Two side plates a year hold a 1.1 kg laser scanner head down in front of a field robot, one on each side of it. Measured forward and up from the lower edge of the robot's front wall, the scanner is 102 mm wide and has M5 side threads at (85, 88) and (35, 88), its axis is 87 mm forward, and its window spans heights of 37 to 73 mm and must see at least 100° to either side of straight ahead. A bracket on the wall takes each plate by M5 screws at (35, 88) and (19, 20), and a cross rod that ties both plates together ahead of the scanner is screwed on with M5 at (151, 23), where a person may press down with 50 N on each plate. It works outdoors, among plants and wet soil.

The window must stay open, yet the plate has to reach past it to the rod. So the outline is a C: an upper part that carries the scanner, a notch from 31 to 73 mm high, and a slim arm below the window.

The notch runs back to 62 mm from the wall, 25 mm behind the scanner's axis. With the plate's outer face 54 mm from the axis, the view is free to 90 + atan(25 / 54) = 115° on each side.

The plate is flat 3 mm 5052-H32, laser cut and deburred, so the same piece serves left and right. The arm grows from 16 mm high at the tip to 22 mm at its root. There 50 N on an 89 mm lever give 4,450 / 242 = 18 MPa. All holes are 5.5 mm for M5, and there are two spare ones at 111 mm height.

The part in build123d (millimetres):

```python
"""Cheek. Origin at the lower edge of the robot's front wall; x points back, so sizes forward are negative, and y points up."""

from build123d import *

Z = Vector(0, 0, 1)
CHEEK_T = 3
CLEAR = {3: 3.4, 4: 4.5, 5: 5.5, 6: 6.6}  # ISO 273 medium
CHEEK_OUTLINE = ((-11, 9), (-11, 203), (-22, 203), (-100, 177), (-100, 73), (-62, 73), (-62, 31), (-159, 31), (-159, 15), (-62, 9))
CHEEK_SCREWS = ((-85, 88), (-35, 88))
CHEEK_BOLT = (-19, 20)
CHEEK_SPARES = ((-73, 111), (-35, 111))
ROD_HOLE = (-151, 23)


def seat(point, way, along=None):
    """A place at point whose z points along way."""
    return Location(Plane(origin=point, z_dir=way, x_dir=along))


def pierce(d, points, way=Z):
    """Holes through a sheet at these points."""
    with Locations(*[seat(p, way) for p in points]):
        Cylinder(d / 2, 2 * CHEEK_T + 1, mode=Mode.SUBTRACT)


with BuildPart() as cheek:
    with BuildSketch() as outline:
        Polygon(*CHEEK_OUTLINE, align=None)
        fillet(outline.vertices(), 2)
    extrude(amount=CHEEK_T)
    pierce(CLEAR[5], [*CHEEK_SCREWS, CHEEK_BOLT, *CHEEK_SPARES, ROD_HOLE])

result = cheek.part
```
